A food delivery cart pulls itself along a smooth restaurant lane, sometimes greasy or wet, on two driven wheels that need a quiet tread which leaves no marks; 3,000 a year. The aluminium rim is 54 mm in diameter and 14.5 mm wide, with a groove 4 mm wide and 0.8 mm deep round its middle, and its axle runs 30 mm above the lane. Each wheel carries 35 N, turns at 414 rpm and passes up to 0.5 N m; a fixed motor mount stands 1.5 mm from the rim's inner edge.

Axle height and rim leave 3 mm of tread, which is too thin for a loose ring to grip by its own tension. So the tyre is thermoplastic polyurethane, moulded straight onto the rim. It wears well, and needs no stretching on the bench.

At the rim 0.5 N m is 0.5 / 0.027 = 18.5 N. Spread over 2,460 mm² of joint that is under 0.01 MPa. But the plastic hardly sticks to untreated aluminium, and a plain round groove can't stop it from turning on the rim. So the rim is degreased and coated with a bonding primer for polyurethane before it goes into the mould. The plastic also fills the groove, so the tyre can't creep sideways off the wheel even if the bond lets go at an edge.

The tread is crowned by 0.5 mm: 60 mm across in the middle and 59 mm at the edges. It touches near its centre even if the axle is slightly out of level. The sides end flush with the rim, which keeps the 1.5 mm to the mount.

The model, in build123d:

```python
"""Drive tyre. Z runs outward along the axle from the middle of the cart: the rim's inner edge lies at z = 98.5, its outer edge at z = 113."""

from build123d import *

WHEEL_D = 60
TYRE_T = 3
WHEEL_OUT = 113
WHEEL_IN = 98.5


def only(builder):
    """The one solid of a finished piece."""
    solids = builder.part.solids()
    assert len(solids) == 1 and solids[0].is_valid, f"{len(solids)} solids"
    return Part() + solids[0]


RIM_KEY = (0.8, 4)  # depth and width of the groove that keys a tyre


def keyed_rim(r, start, end):
    depth, width = RIM_KEY
    a, b = (start + end - width) / 2, (start + end + width) / 2
    return [(r, start), (r, a), (r - depth, a), (r - depth, b), (r, b), (r, end)]


diameter = WHEEL_D
rim = WHEEL_D - 2 * TYRE_T
start = WHEEL_IN
end = WHEEL_OUT

r, middle = diameter / 2, (start + end) / 2
with BuildPart() as tread:
    with BuildSketch(Plane.XZ):
        with BuildLine():
            Polyline((r - 0.5, start), *keyed_rim(rim / 2, start, end), (r - 0.5, end))
            ThreePointArc((r - 0.5, end), (r, middle), (r - 0.5, start))
        make_face()
    revolve()

result = only(tread)
```
